- The child's tool for the nuts of a plastic construction kit.
- Nuts are hexagons, 15 mm across flats and 6.5 mm high. Some pins have a like hexagon only 2 mm high, with 6 mm free beyond it.
- The tightest nut sits inside a U-shaped leg, open on one side. The wall opposite the opening is 10.5 mm from the nut's axis. The spanner enters from the open side and must turn the nut 60 degrees before it is moved on.
- Finger-tight takes about 0.1 N m. The plastic threads strip at about 1.5 N m, and the spanner should slip before that.
- Hands are those of a five-year-old, and the tool goes in the same box.
- 50,000 a year.

A ring could not enter from the side, so the jaw is open. What matters most is how far its tips reach towards the wall. They end 5.5 mm past the nut's axis, on a 27 mm head set back 2 mm. Their corners then meet the wall only after a little over 30 degrees each way, which gives the 60 needed.

The jaw is 15.3 mm wide. At 4 mm thick it fits within the 8 mm at a pin's hexagon. Its edges are rounded by 0.8 mm, so it bears on 2.4 mm of a nut's height and on 1.2 mm of a pin's hexagon. That is enough for finger-tight, which puts only about 14 N on each jaw.

ABS is stiff enough to drive and springy enough to give. I estimate that the jaws spread over the corners at 0.8 to 1 N m, below the thread's limit; a test must confirm it. At the end hole, 60 mm out, 1 N m is 17 N.

It is a flat two-plate moulding, gated on the handle's edge 18 mm from the nut's axis, between jaw and slots. From the handle's end the plastic would part round the hole and the slots, and the last flow line would run into the jaw's back, which is pulled open when the jaws spread. From the edge, the streams meet only in the handle.

The part in CadQuery (millimetres):

```python
"""Spanner. An open jaw at the origin, short enough to swing inside a leg, and a slotted handle along +x."""

from math import cos, radians, sqrt, tan
import cadquery as cq

PITCH = 16
HOLE = 9.5
EDGE_R = 0.8
SLOT_L, SLOT_W = 13, 3.6
DRAFT = 1
NUT_AF = 15
SPANNER_L, SPANNER_HEAD, SPANNER_W, SPANNER_T = 60, 27, 16, 4
JAW_REACH, JAW_OFFSET, JAW_PLAY = 5.5, 2, 0.3  # from the nut's axis to the jaws' tips, and back to the head's centre
JAW_R, NECK_R = 1.5, 4  # the outline's rounded corners


def outline(z, inset=0.0):
    """The spanner's outline at height z, drawn in by inset all round."""
    head_r = SPANNER_HEAD / 2 - inset
    tip_r = JAW_R - inset
    neck_r = NECK_R + inset
    half_w = SPANNER_W / 2 - inset
    end_x = inset - JAW_REACH
    half_jaw = (NUT_AF + JAW_PLAY) / 2 + inset

    # the nut's hexagon: half a side, and how far a rounded corner reaches along its sides
    corner = half_jaw * tan(radians(30))
    reach = (JAW_R + inset) * tan(radians(30))
    rise = reach * cos(radians(30))

    # centres of the roundings at the jaws' tips and at the neck, and where they touch the head
    tip_x = end_x + tip_r
    tip_y = sqrt((head_r - tip_r) ** 2 - (tip_x - JAW_OFFSET) ** 2)
    tip_scale = head_r / (head_r - tip_r)
    tip_touch = (JAW_OFFSET + (tip_x - JAW_OFFSET) * tip_scale, tip_y * tip_scale)
    neck_y = half_w + neck_r
    neck_x = JAW_OFFSET + sqrt((head_r + neck_r) ** 2 - neck_y**2)
    neck_scale = head_r / (head_r + neck_r)
    neck_touch = (JAW_OFFSET + (neck_x - JAW_OFFSET) * neck_scale, neck_y * neck_scale)

    return (
        cq.Workplane("XY", origin=(0, 0, z))
        # handle
        .moveTo(neck_x, -half_w)
        .lineTo(SPANNER_L, -half_w)
        .tangentArcPoint((SPANNER_L, half_w), relative=False)
        .lineTo(neck_x, half_w)
        # head and upper tip
        .tangentArcPoint(neck_touch, relative=False)
        .tangentArcPoint(tip_touch, relative=False)
        .tangentArcPoint((end_x, tip_y), relative=False)
        .lineTo(end_x, half_jaw + tip_r)
        .tangentArcPoint((tip_x, half_jaw), relative=False)
        # jaw
        .lineTo(corner - reach, half_jaw)
        .tangentArcPoint((corner + reach / 2, half_jaw - rise), relative=False)
        .lineTo(2 * corner - reach / 2, rise)
        .tangentArcPoint((2 * corner - reach / 2, -rise), relative=False)
        .lineTo(corner + reach / 2, rise - half_jaw)
        .tangentArcPoint((corner - reach, -half_jaw), relative=False)
        .lineTo(tip_x, -half_jaw)
        # lower tip and head
        .tangentArcPoint((end_x, -half_jaw - tip_r), relative=False)
        .lineTo(end_x, -tip_y)
        .tangentArcPoint((tip_touch[0], -tip_touch[1]), relative=False)
        .tangentArcPoint((neck_touch[0], -neck_touch[1]), relative=False)
        .tangentArcPoint((neck_x, -half_w), relative=False)
        .close()
        .val()
    )


def slot_section(grow=0.0):
    """A slot's rounded rectangle, widened by grow all round."""
    return (
        cq.Sketch()
        .rect(SLOT_L + 2 * grow, SLOT_W + 2 * grow)
        .vertices()
        .fillet(EDGE_R + grow)
        .reset()
    )


# a flat moulding on z = 0, drafted both ways from its middle, with round edges
inset = SPANNER_T / 2 * tan(radians(DRAFT))
sections = [outline(0, inset), outline(SPANNER_T / 2), outline(SPANNER_T, inset)]
body = cq.Workplane(obj=cq.Solid.makeLoft(sections, True)).faces("|Z").edges().fillet(EDGE_R)

# the hole and the slots widen toward z = 0
grow = SPANNER_T * tan(radians(DRAFT))
hole = cq.Solid.makeCone(HOLE / 2 + grow, HOLE / 2, SPANNER_T, cq.Vector(SPANNER_L, 0, 0))
slot = (
    cq.Workplane("XY")
    .placeSketch(slot_section(grow), slot_section().moved(cq.Location(cq.Vector(0, 0, SPANNER_T))))
    .loft(ruled=True)
)

result = body.cut(hole)
for k in (1, 2):
    result = result.cut(slot.translate((SPANNER_L - k * PITCH, 0, 0)))
```
